A micro servo's body, holding motor, sensor and one gear pin, with centres true to 0.03 mm. Heights in mm from the servo's underside, X from mid-case.
- Outside 22.8 x 12.2. A cover meets it at 4.8 and a gear hood at 16.4, both 20.8 x 10.2 inside.
- Motor, X -6.25: 10 round with flats 8 apart along X, at 2.8 to 14.8; 4.0 bush above, to 15.6.
- Sensor, X 5.45: 9.2 round, flat 4.2 from its axis toward -X, at 11.4 to 14.8; 3.2 bush to 15.8.
- Pin, X -0.55: 1.0, from 14.6 up. A 9.7 gear turns on it from 16.1.
- Board: top at 2.8, 9.9 wide from X -1.65 to 10.3. Lead: 3.3 x 1.1, on a notch floor at 2.9, +X end.
- Four 1.2 screws pass on 19.6 x 9.0.

Fitting a horn pushes the sensor down. 200,000 a year.

Motor, sensor and pin must keep their distances, so one moulding carries their seats. ABS shrinks little and evenly, and can be staked with heat.

A deck at 14.8 to 16.4 closes two bays that are cored from below. The bush holes, 4.04 and 3.24 mm, locate motor and sensor. The pin presses into a blind 0.99 mm hole, whose boss ends at 16.05, 0.05 under the gear. A 10.2 mm well, sunk to 15.8, clears that gear.

The sensor's pocket is 0.09 mm tight and keyed by the flat. Three stakes reach 0.6 mm over its back and take the horn's push; they are moulded as straight ribs and pressed over afterwards.

Four feet reach down to 2.8 to seat the board, and stand 0.05 mm inside the cover's walls to locate it. A tab ends at 3.8, which leaves 0.9 mm for the 1.1 mm lead and so pinches it. Lips 0.6 mm high locate the hood.

The two feet at the +X end are only 0.75 mm long in X, from 9.6 to 10.35. Their ribs' drafted faces stand at 9.57 where the feet begin, so feet 1.0 mm long would overhang them by 0.2 mm toward -X, and the core couldn't draw down past that ledge. The outer faces locate the cover.

CAD program (CadQuery, mm):

```python
"""Middle case."""

from math import radians, sqrt, tan
import cadquery as cq

CASE_L, CASE_W, CORNER_R = 22.8, 12.2, 0.9
WALL = 1.0
DRAFT = 0.5
TOP_SEAM = 16.4
TOWER_D = 11.7
TOWER_INSET = 0.1
LOW_SEAM = 4.8
ROOM_R = 0.5
LIP_H, LIP_T, LIP_PLAY = 0.6, 1.1, 0.05
SIDE_LIPS, SIDE_LIP_L, END_LIP_L = (-6.0, 5.3), 4.4, 5.2  # clear of gear A
RIB_T, END_RIB_Y, END_FOOT_L = 1.0, 2.9, 0.75  # the end feet stay within their ribs, so that the core draws
CORING_D, CORING_X, CORING_Y = 2.0, 0.2, 3.7  # beside the potentiometer's pocket
STAKE_W, STAKE_T, STAKE_REACH, STAKE_X = 1.8, 0.8, 0.6, 1.5  # over the potentiometer's edge; they take the push on the horn
LEAD_IN = 0.2
SEAT_PLAY = 0.04
DECK_Z, WELL_Z, WELL_D, SIDE_WALL = 14.8, 15.8, 10.2, 1.25  # the deck's underside, and gear A's well in its top
SCREW_GRID = (19.6, 9.0)
CLEAR_D = 1.3
STAGES = ((0.2, 9, 48), (0.25, 9, 39), (0.3, 9, 31), (0.4, 7, 23))
WHEEL_GAPS, END_PLAY = (0.3, 0.4, 0.4, 0.3), 0.05  # under each wheel, and at each thrust face
BORE_CHAMFER = 0.1
PRESS = 0.01  # of the diameter, which plastics bear for good
THRUST_D = 2.2  # the boss round the pin's seat
PIN_D = 1.0
PIN_Z = 14.6
OUTPUT_X = (CASE_L - TOWER_D) / 2 - TOWER_INSET
CENTRES = [module * (pinion + wheel) / 2 for module, pinion, wheel in STAGES]
PIN_X = OUTPUT_X - CENTRES[3]
MOTOR_X = PIN_X - CENTRES[0]
A_Z = WELL_Z + WHEEL_GAPS[0]
MOTOR_FLATS = 8
MOTOR_L = 12
BUSH_D = 4.0
POT_D, POT_H, POT_FLAT, POT_POCKET_H = 9.2, 3.4, 4.2, 2.4
POT_BUSH_D = 3.2
BOARD_TOP = DECK_Z - MOTOR_L
MOTOR_BAY_END = MOTOR_X + MOTOR_FLATS / 2 + 0.15
FOOT_INSET = WALL + LIP_PLAY + RIB_T / 2
SIDE_FEET = [(MOTOR_BAY_END + RIB_T / 2, side * (CASE_W / 2 - FOOT_INSET)) for side in (1, -1)]
END_FEET = [(CASE_L / 2 - WALL - LIP_PLAY - END_FOOT_L / 2, side * END_RIB_Y) for side in (1, -1)]
CORE_D = 1.1
NOTCH_W = 3.6
NOTCH_H = 0.9
LEAD_Z = BOARD_TOP + CORE_D / 2


def lean(height):
    """How far a drafted wall leans over that height."""
    return height * tan(radians(DRAFT))


def level(z, down=False):
    """The workplane at that height, looking up or down."""
    return cq.Workplane(cq.Plane(origin=(0, 0, z), xDir=(1, 0, 0), normal=(0, 0, -1 if down else 1)))


def flatted(z, x, d, across, height):
    """A drafted cylinder with two flats."""
    flats = level(z).center(x, 0).rect(across, CASE_W).extrude(height, taper=DRAFT)
    return level(z).center(x, 0).circle(d / 2).extrude(height, taper=DRAFT).intersect(flats)


def pot_body(z, play, height):
    """The potentiometer's body, with its flat toward the gear pin."""
    r, flat = POT_D / 2 + play, POT_FLAT + play
    y = sqrt(r**2 - flat**2)
    return (
        level(z)
        .center(OUTPUT_X, 0)
        .moveTo(-flat, -y)
        .threePointArc((r, 0), (-flat, y))
        .close()
        .extrude(height)
    )


def stakes(z, reach, height):
    """Three stakes round the potentiometer, one at its flat and two at the side walls, reaching so far over its edge."""
    at_flat = level(z).center(OUTPUT_X - POT_FLAT, 0).rect(2 * RIB_T, STAKE_W).extrude(height)
    at_walls = level(z).center(OUTPUT_X + STAKE_X, 0).rect(STAKE_W, CASE_W - 2 * WALL).extrude(height)
    return at_flat.union(at_walls).cut(pot_body(z, -reach, height))


def room(z0, z1, x0=-CASE_L / 2 + WALL, x1=CASE_L / 2 - WALL):
    """The drafted inside of the case from a seam at z0 up to z1, between x0 and x1."""
    return (
        level(z0)
        .center((x0 + x1) / 2, 0)
        .rect(x1 - x0 - 2 * ROOM_R, CASE_W - 2 * SIDE_WALL - 2 * ROOM_R)
        .offset2D(ROOM_R)
        .extrude(z1 - z0, taper=DRAFT)
    )


pocket_z, boss_top = DECK_Z - POT_POCKET_H, A_Z - END_PLAY
inner_l, inner_w = CASE_L - 2 * WALL, CASE_W - 2 * WALL
case = (
    level(LOW_SEAM)
    .rect(CASE_L - 2 * CORNER_R, CASE_W - 2 * CORNER_R)
    .offset2D(CORNER_R)
    .extrude(TOP_SEAM - LOW_SEAM, taper=DRAFT)
)

# Bays for motor and potentiometer, widened for the motor's can
case = (
    case.cut(room(LOW_SEAM, DECK_Z, x1=MOTOR_BAY_END))
    .cut(room(LOW_SEAM, pocket_z, x0=MOTOR_BAY_END + RIB_T))
    .cut(flatted(LOW_SEAM, MOTOR_X, inner_w, MOTOR_FLATS / 2, DECK_Z - LOW_SEAM))
)

# Four feet, two of them on ribs, seat the board and locate the cover; a tab pinches the lead
case = case.union(
    level(pocket_z)
    .pushPoints([(CASE_L / 2 - WALL, y) for _, y in END_FEET])
    .rect(2 * RIB_T - LEAD_IN, RIB_T + LEAD_IN)
    .extrude(LOW_SEAM - pocket_z, taper=DRAFT)
)
for feet, length in ((SIDE_FEET, RIB_T), (END_FEET, END_FOOT_L)):
    case = case.union(
        level(LOW_SEAM)
        .pushPoints(feet)
        .rect(length - 2 * LEAD_IN, RIB_T - 2 * LEAD_IN)
        .offset2D(LEAD_IN)
        .extrude(BOARD_TOP - LOW_SEAM, taper=2)
    )
case = case.union(
    level(LOW_SEAM)
    .center((CASE_L - WALL) / 2, 0)
    .rect(WALL, NOTCH_W - LIP_PLAY)
    .extrude(LEAD_Z + NOTCH_H / 2 - LOW_SEAM, taper=DRAFT)
)

# Keyed pocket for the potentiometer, cored on either side
case = case.cut(pot_body(pocket_z, -POT_D * PRESS / 2, POT_POCKET_H)).cut(
    level(pocket_z)
    .pushPoints([(CORING_X, CORING_Y), (CORING_X, -CORING_Y)])
    .circle(CORING_D / 2)
    .extrude(POT_POCKET_H)
)

# Three ribs beside it, with their heads as heat-staked over its back
case = case.union(stakes(DECK_Z - POT_H, 0, POT_H - POT_POCKET_H))
case = case.union(stakes(DECK_Z - POT_H - STAKE_T, STAKE_REACH, STAKE_T))

# Lips that locate the top case
end_lip_x = (inner_l - LIP_T) / 2 - LIP_PLAY
side_lip_y = (inner_w - LIP_T) / 2 - LIP_PLAY
case = case.union(
    level(TOP_SEAM)
    .pushPoints([(-end_lip_x, 0), (end_lip_x, 0)])
    .rect(LIP_T, END_LIP_L)
    .extrude(LIP_H, taper=5)
).union(
    level(TOP_SEAM)
    .pushPoints([(x, side * side_lip_y) for x in SIDE_LIPS for side in (1, -1)])
    .rect(SIDE_LIP_L, LIP_T)
    .extrude(LIP_H, taper=5)
)

# Deck: gear A's well, thrust boss and seat of the pin, seats of the two bushes
case = case.cut(
    level(TOP_SEAM).center(PIN_X, 0).circle(WELL_D / 2).extrude(WELL_Z - TOP_SEAM, taper=DRAFT)
).union(level(WELL_Z).center(PIN_X, 0).circle(THRUST_D / 2).extrude(boss_top - WELL_Z))
case = (
    case.copyWorkplane(level(boss_top))
    .pushPoints([(PIN_X, 0)])
    .cskHole(PIN_D * (1 - PRESS), PIN_D + 2 * LEAD_IN, 90, depth=boss_top - PIN_Z)
)
for x, d in ((MOTOR_X, BUSH_D + SEAT_PLAY), (OUTPUT_X, POT_BUSH_D + SEAT_PLAY)):
    case = (
        case.copyWorkplane(level(DECK_Z, down=True))
        .pushPoints([(x, 0)])
        .cskHole(d, d + 2 * BORE_CHAMFER, 90, depth=TOP_SEAM - DECK_Z)
    )

# Ways for the screws, up the corners and through the deck
case = case.cut(
    level(LOW_SEAM)
    .rarray(*SCREW_GRID, 2, 2)
    .circle(CLEAR_D / 2 + lean(TOP_SEAM - LOW_SEAM))
    .extrude(TOP_SEAM - LOW_SEAM, taper=DRAFT)
)

result = case
```
